Behind the handle of a coffee pot, something must pass a moment of 3 N m into a ribbed wall only 0.5 mm thick. The handle comes through the wall as a round-ended 12 x 5 mm bar and ends in an 11 x 4 mm round-ended tenon, 2 mm long, starting at 50.6 mm from the pot's axis. On the inside, the backs of the wall's grooves also lie at 50.6 mm radius, one every 4.29 degrees, with one on the handle's centre line. An inner vessel of 45.5 mm outer radius will be lowered past afterwards and must not be touched. The space is sealed after assembly. 20,000 pots are built a year.

Carried by the wall alone, 3 N m over the bar's 5 mm height is a pair of forces of about 600 N on 0.5 mm sheet. This plate spreads the moment.

It is 2 mm stainless 304, 30 mm wide and 40 mm high, curved to 50.6 mm outer radius. The width puts each upright edge on the back of the fourth groove from the handle, where the wall touches it and can be welded. The two 34 mm straight edges then see a peak pull of 3,000/(2 x 34²/6) = 7.8 N per mm. How the wall bends there needs a load test.

The slot is 0.1 mm larger than the tenon, and the handle's shoulder bears above and below it. The inner face lies at 48.6 mm radius, 3.1 mm clear of the vessel. Corners are rounded by 3 mm. The plate is blanked, curved and pierced in dies, and has no polish because nobody sees it.

CAD program (CadQuery, mm):

```python
"""Backing plate. It spreads the handle's moment over eight ribs; its upright edges lie on the backs of two grooves."""

from math import cos, radians, sin, sqrt
import cadquery as cq

BODY_R = 52
RIM_Z = 208
RIBS, RIB_R, GROOVE_R = 84, 2, 0.5
WALL = 0.5  # thickness of the pot's ribbed wall
HANDLE_Z = 176
HANDLE_W, HANDLE_T = 12, 5
TENON_STEP, HANDLE_PLAY = 0.5, 0.1  # its tenon carries the backing plate, and its shoulder sets depth and tilt
BACKING_W, BACKING_H, BACKING_T, BACKING_ROUND = 30, 40, 2, 3
HALF_RIB = 180 / RIBS
RIB_CENTRE = BODY_R - RIB_R
GROOVE_CENTRE = RIB_CENTRE * cos(radians(HALF_RIB)) + sqrt((RIB_R + GROOVE_R) ** 2 - (RIB_CENTRE * sin(radians(HALF_RIB))) ** 2)
BACKING_R = GROOVE_CENTRE - GROOVE_R - WALL

mortise = (
    cq.Workplane("YZ", origin=(0, 0, HANDLE_Z))
    .slot2D(HANDLE_W - 2 * TENON_STEP + HANDLE_PLAY, HANDLE_T - 2 * TENON_STEP + HANDLE_PLAY)
    .extrude(-BODY_R)
)
ring = cq.Workplane("XY").circle(BACKING_R).circle(BACKING_R - BACKING_T).extrude(RIM_Z)

plate = (
    cq.Workplane("YZ", origin=(0, 0, HANDLE_Z))
    .rect(BACKING_W, BACKING_H)
    .extrude(-BODY_R)
    .edges("|X")
    .fillet(BACKING_ROUND)
    .cut(mortise)
    .intersect(ring)
)

result = plate
```
